Front half of the camera ball on a drone's gimbal, 500 a year. It keeps rain, sun and fingers off the camera and carries its window.

From the ball's centre, with -y forward: the rear half meets it at y = 0 and sends four 2.2 tapping screws forward at x = ±10, z = ±25. Their wells, 7.2 across, reach in to y = -9, and the screws 7.5 farther. The camera body is 34 wide and 30 high, with its front at y = -12. The lens, 24 across, ends at y = -31. The window is a glass disc, 28 x 1.5, to be bonded in.

The ball tilts about x between two fixed drums, 33 across, which begin at x = ±35.8. On the +x side a metal ear 17 high comes out through the ball's end, reaching forward to y = -11. On the -x side a fixed neck of 6.6 enters on the axis.

Loads are only knocks. From -20 to 45 °C.

A glossy shell that lives in the sun and has bosses, laps and a window seat inside is a job for moulding, and ASA stands up to sunlight. The wall is 2 mm on a sphere of radius 36, which clears the camera's corners.

At each side a collar 35.5 across runs out to x = 35 and stops 0.8 from the drum. Its end wall, 1.6 thick, leaves only a notch for the ear and a 7.2 opening for the neck, so little water finds a way in.

The window's seat puts the glass 3 mm behind the bezel's rim, where a flat surface cannot scratch it, and 1.5 in front of the lens.

A tongue 1.5 long locates the rear half. Four bosses, 5 across with 1.85 pilots, take the screws from behind, so no head shows in front. The collars' ends, the bosses and the window's seat have draft.

The part in build123d (millimetres):

```python
"""Ball front."""

from math import radians, tan
from build123d import *

WALL, DRAFT = 2, 1
LINK_END = 11
TILT_FACE = 35
BALL_R, COLLAR_D, BEZEL_D, BEZEL_Y, BEZEL_TAPER, WINDOW_D, WINDOW_T, WINDOW_DEPTH = 36, 35.5, 39, 37, 14, 28, 1.5, 3
BALL_SCREWS, BALL_SCREW_Y, COLLAR_END, COLLAR_GAP = (20, 50), -9, 1.6, 0.3
CRADLE_H = 17
CRADLE_NECK = 12.6
LENS_D = 24


def disc(plane, d, spots=((0, 0),)):
    with BuildSketch(plane) as sketch:
        with Locations(*spots):
            Circle(d / 2)
    return sketch.sketch


def corners(across, along, x=0, y=0):
    return [(x + i * across / 2, y + j * along / 2) for i in (-1, 1) for j in (-1, 1)]


IDLER_NECK_D = 6.6


def aft(y):
    """A plane across the ball's axis that faces aft."""
    return Plane((0, y, 0), x_dir=(1, 0, 0), z_dir=(0, 1, 0))


BALL_HOLES = corners(*BALL_SCREWS)
BALL_LAP = 1.5
BALL_LIP = 1
BALL_GAP = 0.1
BALL_BOSS_D = 5
BALL_PILOT_D = 1.85


def ball_body(wall, way, end_wall=0):
    """The front (-1) or rear (1) half of the ball with its collars; with walls, the room inside it."""
    r = BALL_R - wall
    with BuildPart() as half:
        Sphere(r, rotation=(90, 0, 0))
        Cylinder(COLLAR_D / 2 - wall, 2 * BALL_R + 2, rotation=(0, 90, 0))
        if way < 0:
            extrude(disc(aft(wall - BEZEL_Y), BEZEL_D - 1.6 * wall), 15, taper=-BEZEL_TAPER)
            fillet(half.edges().group_by(Axis.Y)[0], max(2.5 - wall, 0.5))
        split(bisect_by=aft(0), keep=Keep.TOP if way > 0 else Keep.BOTTOM)
        for side in (-1, 1):
            split(bisect_by=Plane((side * (TILT_FACE - end_wall), 0, 0), z_dir=(-side, -way * tan(radians(DRAFT)), 0)))
    return half.part


def ball_lap(r):
    """The lap between the halves runs from collar to collar."""
    with BuildSketch(aft(0)) as lap:
        Circle(r)
        Rectangle(2 * BALL_R, COLLAR_D - 2 * WALL, mode=Mode.SUBTRACT)
    return lap.sketch


def collar_openings(way):
    """End walls close both collars, round the cradle's ear and round the idler's neck. Sealant beds them on the cradle, and closes the seam;
    the ball breathes past the idler's neck.."""
    with BuildSketch(aft(0)) as notch:
        with Locations((TILT_FACE, 0)):
            Rectangle(4 * COLLAR_END, CRADLE_H + 2 * COLLAR_GAP)
    return [extrude(notch.sketch, way * ((CRADLE_NECK if way > 0 else LINK_END) + COLLAR_GAP / 2), taper=0.6, mode=Mode.PRIVATE),
            extrude(disc(Plane.YZ.offset(-TILT_FACE), IDLER_NECK_D + 2 * COLLAR_GAP), 2 * COLLAR_END, both=True, mode=Mode.PRIVATE)]


outside, inside, seat = ball_body(0, -1), ball_body(WALL, -1, COLLAR_END), WINDOW_DEPTH + WINDOW_T - BEZEL_Y
openings = collar_openings(-1)
with BuildPart() as room:
    add(inside)
    extrude(room.faces().filter_by(Plane.XZ).sort_by(Axis.Y)[-1], 2 * BALL_LAP)
    extrude(disc(aft(seat + 1.5), WINDOW_D + 3.4), -8, taper=-DRAFT, mode=Mode.SUBTRACT)
    extrude(disc(aft(BALL_SCREW_Y), BALL_BOSS_D, BALL_HOLES), -20, taper=-DRAFT, mode=Mode.SUBTRACT)
with BuildPart() as front:
    add(outside)
    extrude(ball_lap(BALL_R - BALL_LIP - BALL_GAP / 2), BALL_LAP)                                  # locates the rear half
    add([room.part, *openings], mode=Mode.SUBTRACT)
    extrude(disc(aft(seat), WINDOW_D + 0.3), -8, taper=-3, mode=Mode.SUBTRACT)
    extrude(disc(aft(seat), LENS_D + 1), 1.5, mode=Mode.SUBTRACT)
    extrude(disc(aft(BALL_SCREW_Y), BALL_PILOT_D, BALL_HOLES), -9.5, taper=0.6, mode=Mode.SUBTRACT)

result = front.part
```
